We need the right-hand wall of the hood over a blank magazine. Operators should see the stack through it, and it keeps hands out.

Measure y from the front of the machine's uprights, z from the top of the bed and x from the centreline. The wall's outer face is at x = 440. It stands on the bed, with M5 threads at x = 408, y = 150 and 740. The roof's underside is at z = 770, with M5 holes at x = 408, y = 90 and 210. A lifting lid closes against its rear: upright at y = 795 to z = 495, then sloping forward at 54 degrees to z = 770, and level from there to y = 252, just behind the roof. The lid needs an edge to rest on. A 40 mm square upright fills y 0 to 40 and x 370 to 410. Behind it a steel arm lies against the roof's underside to y = 242, with its outer side at x = 384. Six a year, indoors.

A bare sheet edge would give the lid nothing to sit on and the screws nothing to hold. So the wall gets a 55 mm inward flange along the bed, the rear, the slope and the roof. The same flanges stiffen a pane about 790 mm long and 770 high. They end at x = 385, only 1 mm from the arm under the roof, so they must not be made wider.

Clear 5 mm acrylic suits this: it is laser cut flat, then each edge is heated and bent over a form to a 5 mm inside radius. For six a year a simple form is enough. The flanges stop 5 mm short of each corner, so that neighbouring bends don't run into each other and tear.

The upright lies where a flange would go, so the upper and lower flanges only begin behind it, past y = 50. The face itself runs forward to y = 2.

The screw holes are 6.6 mm for M5, 32 mm in from the outer face. Acrylic moves with temperature and cracks from a tight hole, so the screws need washers.

The model, in CadQuery:

```python
"""Right hood side. Origin: on the bed, at the front of the uprights, in the wall's outer face, which is x = 440 from the centreline."""

import math
import cadquery as cq

X = cq.Vector(1, 0, 0)
CLEAR = {3: 3.4, 4: 4.5, 5: 5.5, 6: 6.6, 8: 9, 10: 11}
WIDTH, LENGTH, HEIGHT, STEP = 880, 1250, 1760, 450
BED_Z = 975
BED_T = 10
BED_TOP = BED_Z + BED_T
HOOD_T = 5
HOOD_R = 5
HOOD_FLANGE = 55
HOOD_SLOPE = 54
KNEE_Z = 1480
TOP_Z = HEIGHT - HOOD_T
HOOD_REAR_Y = LENGTH - HOOD_T
CREST_Y = HOOD_REAR_Y - (TOP_Z - KNEE_Z) / math.tan(math.radians(HOOD_SLOPE))
HOOD_FLANGE_Y, HOOD_HOLE_X, HOOD_RELIEF = 500, 408, 5
HOOD_FOOT_Y, ROOF_HOLES_Y = (600, 1190), (540, 660)


def flange(start, end, up, t, r, height):
    """A square flange on the edge from start to end; seen from up, the sheet lies to the right of it."""
    edge = end - start
    outer, f = t + r, math.sqrt(0.5)
    return (
        cq.Workplane(cq.Plane(origin=start, xDir=up.cross(edge.normalized()), normal=edge))
        .moveTo(0, 0)
        .threePointArc((outer * f, outer * (1 - f)), (outer, outer))
        .lineTo(outer, height)
        .lineTo(r, height)
        .lineTo(r, outer)
        .threePointArc((r * f, outer - r * f), (0, t))
        .close()
        .extrude(edge.Length)
    )


inset, slope = HOOD_T + HOOD_R, math.tan(math.radians(HOOD_SLOPE / 2))
rear, top = HOOD_REAR_Y - STEP - inset, TOP_Z - BED_TOP - inset
knee = KNEE_Z - BED_TOP - inset * math.tan(math.radians(45 - HOOD_SLOPE / 2))
rim = [(HOOD_FLANGE_Y - STEP, inset), (rear, inset), (rear, knee), (CREST_Y - STEP - inset * slope, top), (HOOD_FLANGE_Y - STEP, top)]
corners = [cq.Vector(0, y, z) for y, z in rim]
x = HOOD_HOLE_X - WIDTH / 2

part = (
    cq.Workplane("YZ")
    .workplane(offset=-HOOD_T)
    .polyline([(2, inset), *rim[1:-1], (2, top)])
    .close()
    .extrude(HOOD_T)
)
for start, end in zip(corners, corners[1:]):
    relief = (end - start).normalized() * HOOD_RELIEF
    part = part.union(flange(start + relief, end - relief, -X, HOOD_T, HOOD_R, HOOD_FLANGE))

foot_holes = (
    cq.Workplane("XY")
    .pushPoints([(x, y - STEP) for y in HOOD_FOOT_Y])
    .circle(CLEAR[6] / 2)
    .extrude(HOOD_T)
)
roof_holes = (
    cq.Workplane("XY", origin=(0, 0, TOP_Z - BED_TOP))
    .pushPoints([(x, y - STEP) for y in ROOF_HOLES_Y])
    .circle(CLEAR[6] / 2)
    .extrude(-HOOD_T)
)

result = part.cut(foot_holes).cut(roof_holes)
```
